- Threaded outlet at the lowest point of a spraying drone's 16 litre HDPE tank.
- The tank's wall is 3 mm thick, with a round opening of 28 mm in a flat 44 mm wide. The joint must be permanent and tight without sealant.
- A cap with an M32 x 2 internal thread screws on from below and seals with a flat gasket against the neck's end face, 18 mm below the tank.
- A basket strainer, 22 mm in diameter, stands in the cap and reaches up through the neck into the tank.
- Load: the weight of the liquid, the pump's suction, and the cap being tightened by hand.
- Pesticides of all common kinds.
- 300 a year.

A permanent joint to HDPE without sealant means welding, and HDPE welds well only to polyethylene, so the neck is HDPE too. I spin-weld it, which calls for a round part with a flat ring to melt. The flange is 44 mm across, the full width of the flat, and 3 mm thick. A 27.7 mm spigot centres it in the opening and is as long as the wall is thick.

The bore is 24 mm, 1 mm clear of the strainer all round. Under the thread that leaves a wall of at least 2.5 mm.

The M32 x 2 thread is 12 mm long. A 29 mm relief, 3 mm long, lets the tool run out before the flange. The end face is flat for the gasket, with a small chamfer at the bore.

Every surface is round, and 300 a year don't justify a mould, whose halves would have to part sideways to free the thread and the relief, so it is turned from bar.

CAD program (CadQuery, mm):

```python
"""Outlet neck, drawn upside down: its mouth is at Z = 0 and faces +Z, and the tank's underside is at Z = -18."""

import cadquery as cq

LEAD_IN = 0.5
TANK_WALL = 3
SUMP_FLOOR = 174
OUTLET_D = 32
OUTLET_END = 156
OUTLET_PITCH = 2
OUTLET_THREAD = 12
NECK_FLANGE, NECK_FLANGE_T, NECK_SPIGOT = 6, 3, 2
OUTLET_BORE = 24


def turn(profile):
    """Revolves a profile of (diameter, place along the axis)."""
    points = [(d / 2, s) for d, s in profile]
    return cq.Workplane("XZ").polyline(points).close().revolve(360, (0, 0, 0), (0, 1, 0))


def neck_outside(d, pitch, thread_length, height, opening):
    """From the mouth down: thread, relief, the flange that is spin-welded to the tank, and its spigot."""
    relief, flange, spigot = d - 1.5 * pitch, d + 2 * NECK_FLANGE, opening + 2 * NECK_SPIGOT - 0.3
    return [(d - 1, 0), (d, -LEAD_IN), (d, -thread_length), (relief, -thread_length), (relief, NECK_FLANGE_T - height), (flange, NECK_FLANGE_T - height),
            (flange, -height), (spigot, -height), (spigot, -height - TANK_WALL)]


OUTLET_NECK = neck_outside(OUTLET_D, OUTLET_PITCH, OUTLET_THREAD, SUMP_FLOOR - OUTLET_END, OUTLET_BORE)
outside = OUTLET_NECK
opening = OUTLET_BORE

neck = turn(outside + [(opening, outside[-1][1]), (opening, -LEAD_IN), (opening + 1, 0)])

result = neck
```
